Each drive of a load carrier hangs on a 12 mm steel arm that rocks 4 degrees either way, and its two 9 mm cables must be held to that arm so that no movement reaches the motor. With the machine's middle plane and the wheel axle as datum, the arm's inner face is at 177 mm, and the cables run fore and aft at axle height, 15 and 56 mm from the middle. Their bought clips sit 56 mm behind the axle, each with its seat 6.8 mm below the cable's axis and an M5 screw 13 mm to one side. An 82 mm motor lies on the axle, a fixed wall stands 69 mm behind it, and the part must stay 5 mm short of the middle plane; 400 a year, in a bay open to floor water.

Both clips hang far inboard of the arm, so the part is a bar that reaches 169 mm in from the arm's face and ends 8 mm from the middle. Its upper edge is the clips' seat, 6.8 mm below the cables' axes.

Turning the clips toward each other puts their screws at 28 and 43 mm, between the cables. The M5 threads are 10 mm deep in the edge of a 10 mm plate, which leaves 2.5 mm of steel on each side. They set the thickness, as the cables weigh little. The bar is 22 mm high and stands 10 mm clear of the motor.

Laser-cut S235 welds to the arm and is painted with it. A tab 16 mm high and 5 mm long locates the bar in the arm, and shoulders above and below it butt on the arm's face. The free corners have a 3 mm radius.

CAD program (CadQuery, mm):

```python
"""Cable bar. It runs in from the arm behind the motor, and carries the clips of the drive's two cables.

It is drawn lying flat: x runs out from the machine's middle plane, y up from the bar's mid-height, 17.8 below the axle, and z through its thickness."""

import cadquery as cq

TAB_DEPTH = 5
MOTOR_FACE = 99
REDUCER_L = 84
REDUCER_FACE = MOTOR_FACE + REDUCER_L
ARM_RECESS = 6
ARM_X = REDUCER_FACE - ARM_RECESS
MOTOR_CABLE_Z = 56
ENCODER_CABLE_Z = 15
DRIVE_CABLE_D = 9
P_CLIPS = {9: (13, 19, 5.03, 283), 6: (11.5, 17.5, 4, 275)}  # by cable: from its axis to the screw and to the legs' end, the liner's straight run and its arc
CABLE_BAR_T, CABLE_BAR_H, CABLE_BAR_TAB, CABLE_BAR_END = 10, 22, 16, 8
PITCH = {3: 0.5, 4: 0.7, 5: 0.8, 6: 1, 8: 1.25}


def drill_depth(size, depth):
    return depth + 2.5 * PITCH[size]


def blind_thread(size, depth):
    """A tapped hole below y = 0, with the end of its tap drill."""
    core, floor = (size - PITCH[size]) / 2, -drill_depth(size, depth)
    return (
        cq.Workplane("XY")
        .polyline([(0, 0), (size / 2, 0), (size / 2, -depth), (core, -depth), (core, floor), (0, floor - 0.6 * core)])
        .close()
        .revolve(360, (0, 0), (0, 1))
    )


CABLE_BAR_THREADS = [(x + way * P_CLIPS[DRIVE_CABLE_D][0], CABLE_BAR_H / 2, CABLE_BAR_T / 2) for x, way in ((MOTOR_CABLE_Z, -1), (ENCODER_CABLE_Z, 1))]

half = [(CABLE_BAR_END, CABLE_BAR_H / 2), (ARM_X, CABLE_BAR_H / 2), (ARM_X, CABLE_BAR_TAB / 2), (ARM_X + TAB_DEPTH, CABLE_BAR_TAB / 2)]
bar = (
    cq.Workplane("XY")
    .polyline(half + [(x, -y) for x, y in reversed(half)])
    .close()
    .extrude(CABLE_BAR_T)
    .edges("|Z and <X")
    .fillet(3)
)
for place in CABLE_BAR_THREADS:
    bar = bar.cut(blind_thread(5, 10).translate(place))

result = bar
```
